Where a robot's wiring leaves its hollow waist, it passes a round iron neck that turns with the arm. Please design the piece that holds and seals the bundle there. Take z = 0 at the neck's lower edge. The neck is 42 mm in bore and 9 mm high; below z = 0 the bore widens to 47 mm. The wires come up through a fixed steel tube, 38 mm in bore, which ends at z = -4 mm; your piece turns above it and must not touch it. The bundle of loose wires is 15 mm across. It is sealed into your piece with pourable resin on a bench, upright, before the robot is built. The resin cures to a rubber of 70 Shore A. The finished plug is then pushed into the neck from above, and nobody can reach it from below. Under it, the wires wind and unwind through 330 degrees, so it must neither turn easily nor pull out. Mist and dust stay out, to IP54. We build 1,000 robots a year, one piece in each.

The resin needs a vessel, so this is a cup: 30 mm inside and 14 mm deep, with a 2 mm floor whose 15 mm hole closes round the wires. That leaves 7.5 mm of resin all round the bundle.

The outside has to snap in from above and then stay. Moulded polyurethane is elastic enough for that, and so is the cured resin that fills it by then. A bead 45 mm across catches under the neck's lower edge, 1.5 mm beyond the bore on each side. Its underside tapers to 40.2 mm, so it enters the 42 mm bore by itself before it has to squeeze.

Between bead and top rim, the body is 43.2 mm across, 1.2 mm larger than the neck. This press seals the joint and resists turning. The rim, 47.2 mm across and 4 mm high, stops the cup from going through, and keeps its underside, at z = -3 mm, 1 mm above the fixed tube. The mould parts through the axis, since bead and rim are undercuts, and a core forms the inside.

The model, in FreeCAD:

```python
"""Waist grommet. A cup whose floor closes on the harness, which is potted in it on the bench. Its bead snaps under the step in the turntable's neck."""

import FreeCAD as App
import Part
from FreeCAD import Vector

TRUNK_D = 15
NECK_BORE = 42
NECK_STEP = 304
NECK_TOP = 313
GROMMET_BORE, GROMMET_BEAD, GROMMET_RIM, GROMMET_FLOOR = 30, 3, 4, 2


def turned(profile):
    """A solid revolved about z from (radius, height) corners."""
    points = [Vector(x, 0, z) for x, z in profile]
    face = Part.Face(Part.makePolygon(points + points[:1]))
    return face.revolve(Vector(0, 0, 0), Vector(0, 0, 1), 360)


r, high, bore, floor = NECK_BORE / 2 + 0.6, NECK_TOP - NECK_STEP, GROMMET_BORE / 2, GROMMET_FLOOR - GROMMET_BEAD
piece = turned([(bore, floor), (TRUNK_D / 2, floor), (TRUNK_D / 2, -GROMMET_BEAD), (r - 1.5, -GROMMET_BEAD), (r + 0.9, -0.8), (r + 0.9, 0),
                (r, 0), (r, high), (r + 2, high), (r + 2, high + GROMMET_RIM), (bore, high + GROMMET_RIM)])

# the rim's outer top edge
rim = [e for e in piece.Edges if isinstance(e.Curve, Part.Circle)
       and abs(e.Curve.Radius - (r + 2)) < 1e-4
       and abs(e.Curve.Center.z - (high + GROMMET_RIM)) < 1e-4]
result = piece.makeFillet(1.5, rim)
Part.show(result)
```
